It hangs under a drawing arm's tip and carries pen holder and camera. Origin: pen axis, forearm's underside; x toward the camera.

- Forearm: M2.5 threads at radius 16.3, at 60°, 180° and 300°; 3 mm dowels at 90° and 270°, standing 5.5 mm out.
- A 9.5 mm pen passes down the axis; its point is at z = -83.
- Pen holder: bears at x = -27, with a 1.6 mm board between; M3 screws at y = ±8 and 3 mm dowels at y = ±14.5, all at z = -37. The dowels are glued into this bracket; the holder's holes are 0.03 mm over them. Refitted, it must return within 0.05 mm, measured at the dowels.
- Camera, looking down: M2 screws at x = 32, y = ±13.
- Top plate: M2.5 screws at x = 29, y = ±17. Between them a cable socket with a 15 mm nut hangs down; leads run to camera and board.
- Two magnets, 10 x 5, face backward at x = -35, y = ±11.2, z = -27.
- A hand may push the pen's point with 10 N.
- 150 a year.

This is an angle: a slab 11 mm thick under the forearm and a wall 8 mm thick down behind the pen. Ducts and pockets on every side would need many milling set-ups, so it is printed in PA12 powder.

Printed holes aren't true enough for the pen. All four dowel holes are therefore reamed in one jig, 0.03 mm over the pins. The pen holder's two pins are glued into theirs, so only the 0.03 mm in the holder's own holes is left as play, which meets the 0.05 mm; loose at both ends, they would allow 0.06 mm.

A 15 mm radius joins slab and wall. The wall is weakest at the magnets, where pockets leave about 12 mm of full thickness: 10 x 56 / (12 x 8² / 6) gives 4.4 MPa, far below the nylon's strength of some 45.

The forearm's screws sit in deep counterbores, 7 mm below the top, so short screws do. An 18 mm well takes the socket's nut and opens into a notch for the camera's plug. A groove and a duct lead the board's wires past the pen hole, with a pocket for their slack. Camera and top plate screw into heat-set inserts.

CAD program (build123d, mm):

```python
"""Head bracket."""

from math import acos, atan2, cos, degrees, hypot, radians, sin
from build123d import *

CLEARANCE = {2: 2.4, 2.5: 2.9, 3: 3.4}
INSERT_LENGTH = {2: 3, 2.5: 4, 3: 5, 6: 8}
EDGE = 0.5  # margin for picking the edges to chamfer
LEAD = 0.3  # lead-in on seats and pilots
SLIP = 0.03
HEAD_SCREW_R, HEAD_SCREW_ANGLES, HEAD_DOWEL_ANGLES, DOWEL_D = 16.3, (60, 180, 300), (90, 270), 3
HEAD_HALF, HEAD_REAR, HEAD_FACE, HEAD_NOSE, HEAD_SLAB, HEAD_DROP, HEAD_BLEND = 21, -35, -27, 47, 11, 49, 15
HEAD_PEN_HOLE, HEAD_SCREW_SEAT, HEAD_CHAMFER, HEAD_COVE = 12, 7, 2, 7
HEAD_SIDE_HOLES, HEAD_SIDE_HOLE = [(-31, -24), (-31, -33)], (1.5, 3)
HEAD_PLATE_X = (8, 51)
HEAD_SOCKET_X, HEAD_PLATE_SCREWS, HEAD_WELL = 29, [(29, -17), (29, 17)], 18
CAMERA_SCREWS = [(32, -13), (32, 13)]
CAMERA_STRIP = (6, 22, 3)
CATCH_MAGNET, CATCH_MAGNETS = (10, 5), [(-11.2, -27), (11.2, -27)]  # one north, one south out; together they keep the folded arm shut with 4 N
WIRE_WAY, WIRE_X, WIRE_Y, WIRE_DUCT, WIRE_POCKET = 4, -31, 10, 6, (12, (-26, -14))
TOOL_Z = -37
TOOL_SCREW_Y = 8
TOOL_DOWEL_Y = 14.5
TOOL_SCREW_SEAT = 3.5
SENSOR_WINDOW = 9
Y = (0, 1, 0)
Z = (0, 0, 1)
BACK, RIGHT, DOWN = (-1, 0, 0), (0, -1, 0), (0, 0, -1)
HANGING = (Align.CENTER, Align.CENTER, Align.MAX)
CUT = Mode.SUBTRACT


def polar(r, angle, about=(0, 0)):
    return (about[0] + r * cos(radians(angle)), about[1] + r * sin(radians(angle)))


def facing(point, way):
    """The place on a face that looks along way."""
    return Plane(point, z_dir=way).location


def on_z(points, z, way=Z):
    return [facing((x, y, z), way) for x, y in points]


def on_y(points, y, way):
    return [facing((x, y, z), way) for x, z in points]


def on_both_sides(points, y):
    return on_y(points, -y, RIGHT) + on_y(points, y, Y)


def block(xs, ys, zs, mode=Mode.ADD):
    with Locations((sum(xs) / 2, sum(ys) / 2, sum(zs) / 2)):
        Box(*(abs(b - a) for a, b in (xs, ys, zs)), mode=mode)


def boss(d, length, places, mode=Mode.ADD):
    """Cylinders that run from each place into its face."""
    with Locations(*places):
        Cylinder(d / 2, length, align=HANGING, mode=mode)


def drill(d, depth, places):
    boss(d, depth, places, CUT)


def chamfer_mouth(d, size, places):
    with Locations(*places):
        Cone(d / 2, d / 2 + size, size, align=HANGING, mode=CUT)


def seat(d, depth, places):
    """A fitted bore with its lead-in."""
    drill(d, depth, places)
    chamfer_mouth(d, LEAD, places)


def insert_hole(m, places, spare=2):
    drill(m + 1, INSERT_LENGTH[m] + spare, places)


def outline(points, plane=Plane.XY):
    with BuildSketch(plane) as sketch:
        with BuildLine():
            Polyline(*points, close=True)
        make_face()
    return sketch.sketch


def around(size, centre=0):
    return (centre - size / 2, centre + size / 2)


def wrapped(wheels, grow=0, z=0):
    """What a band encloses that runs anticlockwise round circles (x, y, r); a negative r is a roller on its back."""
    wheels = [(x, y, r + grow) for x, y, r in wheels]
    pairs = list(zip(wheels, wheels[1:] + wheels[:1]))
    normals = [degrees(atan2(b[1] - a[1], b[0] - a[0]) - acos((a[2] - b[2]) / hypot(b[0] - a[0], b[1] - a[1]))) for a, b in pairs]
    with BuildSketch(Plane.XY.offset(z)) as sketch:
        with BuildLine():
            for k, (a, b) in enumerate(pairs):
                sweep = (normals[k] - normals[k - 1]) % 360 - 360 * (a[2] < 0)
                ThreePointArc(*(polar(a[2], normals[k] - f * sweep, a) for f in (1, 0.5, 0)))
                Line(polar(a[2], normals[k], a), polar(b[2], normals[k], b))
        make_face()
    return sketch.sketch


HEAD_SCREWS = [polar(HEAD_SCREW_R, a) for a in HEAD_SCREW_ANGLES]
HEAD_DOWELS = [polar(HEAD_SCREW_R, a) for a in HEAD_DOWEL_ANGLES]
TOOL_SCREWS = [(s * TOOL_SCREW_Y, TOOL_Z) for s in (-1, 1)]
TOOL_DOWELS = [(s * TOOL_DOWEL_Y, TOOL_Z) for s in (-1, 1)]


def on_x(points, x, way):
    return [facing((x, y, z), way) for y, z in points]


brow = (HEAD_PLATE_X[1], 0)
with BuildPart() as bracket:
    with BuildSketch(Plane.XZ) as side:
        with BuildLine():
            Polyline(brow, (HEAD_REAR, 0), (HEAD_REAR, -HEAD_DROP), (HEAD_FACE, -HEAD_DROP), (HEAD_FACE, -HEAD_SLAB), (HEAD_NOSE, -HEAD_SLAB), (HEAD_NOSE, -HEAD_COVE))
            TangentArc((HEAD_NOSE, -HEAD_COVE), brow, tangent=(0, 1))  # the nose runs out to the head plate's edge
        make_face()
        fillet([v for v in side.vertices() if (v.X, v.Y) == (HEAD_FACE, -HEAD_SLAB)], HEAD_BLEND)
    extrude(amount=HEAD_HALF, both=True)
    cheeks = bracket.faces().filter_by(Plane.XZ).edges()
    chamfer([e for e in cheeks if e.center().X < HEAD_REAR + EDGE or e.center().X > HEAD_NOSE - EDGE], HEAD_CHAMFER)
    drill(HEAD_PEN_HOLE, HEAD_SLAB, on_z([(0, 0)], 0))
    drill(CLEARANCE[2.5], HEAD_SLAB, on_z(HEAD_SCREWS, 0))
    drill(5.4, HEAD_BLEND, on_z(HEAD_SCREWS, -HEAD_SCREW_SEAT))
    seat(DOWEL_D + SLIP, HEAD_SLAB, on_z(HEAD_DOWELS, 0))
    drill(CATCH_MAGNET[0] + 0.3, CATCH_MAGNET[1], on_x(CATCH_MAGNETS, HEAD_REAR, BACK))
    # camera, socket and head plate
    drill(HEAD_WELL, HEAD_SLAB, on_z([(HEAD_SOCKET_X, 0)], 0))
    notch = [(HEAD_SOCKET_X, HEAD_WELL / 2), (HEAD_NOSE - CAMERA_STRIP[0] - 1, (CAMERA_STRIP[1] + 1) / 2), (HEAD_NOSE, (CAMERA_STRIP[1] + 1) / 2)]  # open to the well, for plug and lead
    extrude(outline(notch + [(x, -y) for x, y in reversed(notch)], Plane.XY.offset(-HEAD_SLAB)), CAMERA_STRIP[2] + 0.4, dir=Z, mode=CUT)
    insert_hole(2, on_z(CAMERA_SCREWS, -HEAD_SLAB, DOWN), 0.5)
    insert_hole(2.5, on_z(HEAD_PLATE_SCREWS, 0), 1)
    drill(CLEARANCE[2.5], HEAD_SLAB, on_z(HEAD_PLATE_SCREWS, 0))
    drill(*HEAD_SIDE_HOLE, on_both_sides(HEAD_SIDE_HOLES, HEAD_HALF))
    # tool interface: two screws and two dowels
    wall = HEAD_FACE - HEAD_REAR
    drill(CLEARANCE[3], wall, on_x(TOOL_SCREWS, HEAD_REAR, BACK))
    drill(6.4, wall - TOOL_SCREW_SEAT, on_x(TOOL_SCREWS, HEAD_REAR, BACK))
    seat(DOWEL_D + SLIP, wall, on_x(TOOL_DOWELS, HEAD_REAR, BACK))
    # way for the pen sensor's lead: a groove, a duct that passes its plug, and a pocket for its slack
    (reach, zs), duct = WIRE_POCKET, around(WIRE_WAY, WIRE_X)
    block((duct[0], duct[0] + reach), around(SENSOR_WINDOW), zs, CUT)
    block(duct, around(WIRE_DUCT), (zs[1], 0), CUT)
    way = [(WIRE_X, 0), (WIRE_X + WIRE_Y, WIRE_Y), (-3, WIRE_Y), (8, WIRE_Y - 1.5), (HEAD_SOCKET_X, 0)]
    for a, b in zip(way, way[1:]):
        extrude(wrapped([(*a, WIRE_WAY / 2 - 0.5), (*b, WIRE_WAY / 2 - 0.5)]), WIRE_WAY + 1, dir=DOWN, mode=CUT)

result = bracket.part
```
